One end panel of a plywood hobby cabinet, also a carrying handle. x runs forward from its lower rear corner, z up, in mm. Tabs are given by length and centre, in 3 mm sheet.
- Back: rear face x 5; 25 tabs at z 33.5, 112.5, 191.5, 270.5.
- Bottom, deck: undersides z 4, 44; 25 tabs at x 37.5, 112.5, 187.5. Deck front x 230.
- Shelves: undersides z 132 (45 tab, x 112.5), 161 and 190 (35 tabs, x 55, 160).
- Outside tray: underside z 29, 25 tabs at x 39, 114, 189; ends centred x 15.5, 212.5, 12 tabs at z 59.
- Hooks: centred x 48, 177; 20 tabs at z 223.5.
- Top tray floor: underside z 292, slot 40 long at x 112.5.

Worst load: all 50 N of the loaded cabinet on this panel, with the cabinet held level. 3,000 a year; dry room.

Nearly everything in the cabinet hangs on this panel, so it is one flat piece of 3 mm plywood, laser-cut, with a through slot for each of its neighbours' tabs. The slots are 0.25 mm larger than the tabs each way, to allow for sheet that runs thick.

The outline is 230 x 292 mm, flush with the deck's front and level with the underside of the top tray. A 40 mm tab on the top edge locates that tray. The front corners are rounded 2.5 mm.

The hand hole is 92 x 23 mm with round ends, wide enough for four fingers, and sits below the top tab, above the shelves. It leaves 18.5 mm of wood above it. With 50 N in the middle, that strip sees 50 x 92 / 4 / 171 = 6.7 MPa, which plywood takes easily. The thinnest strip is the 3.9 mm under the bottom's slots. Three tabs share the load there, and it sees about 7 MPa.

The model, in CadQuery:

```python
"""Near end, lying flat: from its lower rear corner x runs forward and y up (the brief's z); z is the thickness."""

import cadquery as cq

T = 3  # plywood
PLAY = 0.25  # of a tab in its slot, which then takes a sheet 8% over its thickness
CORNER_R = 2.5
DEPTH = 230
HEIGHT = 292
TOP_W = 225
MID_X = TOP_W / 2
BACK_X = 5
BOTTOM_Z, DECK_Z = 4, 44
TAB, TAB_PITCH = 25, 75
FLOOR_TABS = [MID_X + i * TAB_PITCH for i in (-1, 0, 1)]
BACK_TABS = [33.5 + i * 79 for i in range(4)]  # the lowest lies behind the side tray
HAND_L, HAND_H, HAND_Z = 92, 23, 262
SHELF_Z = [132 + i * 29 for i in range(3)]
SHELF_TAB, SHELF_TABS, LOWEST_TAB = 35, [55, 160], 45
SHORT_TAB = 40
HOOK_H = 35
HOOK_TAB = 20
HOOKS_X, HOOK_Z = [MID_X - 64.5, MID_X + 64.5], 206
TRAY = dict(length=200, tabs=(-TAB_PITCH, 0, TAB_PITCH))
TRAY_X, TRAY_Z, TRAY_TAB, TRAY_TAB_Z = 114, 29, 12, 30


def slots(centres, length, *faces, upright=False):
    """The slots for a row of tabs through each mating sheet, which lies from a face to that face + T."""
    points = [(f + T / 2, c) if upright else (c, f + T / 2) for c in centres for f in faces]
    along, across = length + PLAY, T + PLAY
    size = (across, along) if upright else (along, across)
    return cq.Workplane("XY").pushPoints(points).rect(*size).extrude(T)


def end_panel():
    """What both end panels have."""
    top_tab = (  # locates the top tray
        cq.Workplane("XY").center(MID_X, HEIGHT + T / 2).rect(SHORT_TAB, T).extrude(T)
    )
    hand_hole = cq.Workplane("XY").center(MID_X, HAND_Z).slot2D(HAND_L, HAND_H).extrude(T)
    return (
        cq.Workplane("XY")
        .rect(DEPTH, HEIGHT, centered=False)
        .extrude(T)
        .edges("|Z and >X")
        .fillet(CORNER_R)
        .union(top_tab)
        .cut(hand_hole)
        .cut(slots(FLOOR_TABS, TAB, BOTTOM_Z, DECK_Z))
        .cut(slots(BACK_TABS, TAB, BACK_X, upright=True))
    )


def side_faces(box):
    return -box["length"] / 2, box["length"] / 2 - T


result = (
    end_panel()
    .cut(slots([MID_X], LOWEST_TAB, SHELF_Z[0]))
    .cut(slots(SHELF_TABS, SHELF_TAB, *SHELF_Z[1:]))
    .cut(slots([HOOK_Z + HOOK_H / 2], HOOK_TAB, *(x - T / 2 for x in HOOKS_X), upright=True))
    .cut(slots([TRAY_X + u for u in TRAY["tabs"]], TAB, TRAY_Z))  # for the side tray
    .cut(slots([TRAY_Z + TRAY_TAB_Z], TRAY_TAB, *(TRAY_X + u for u in side_faces(TRAY)), upright=True))
)
```
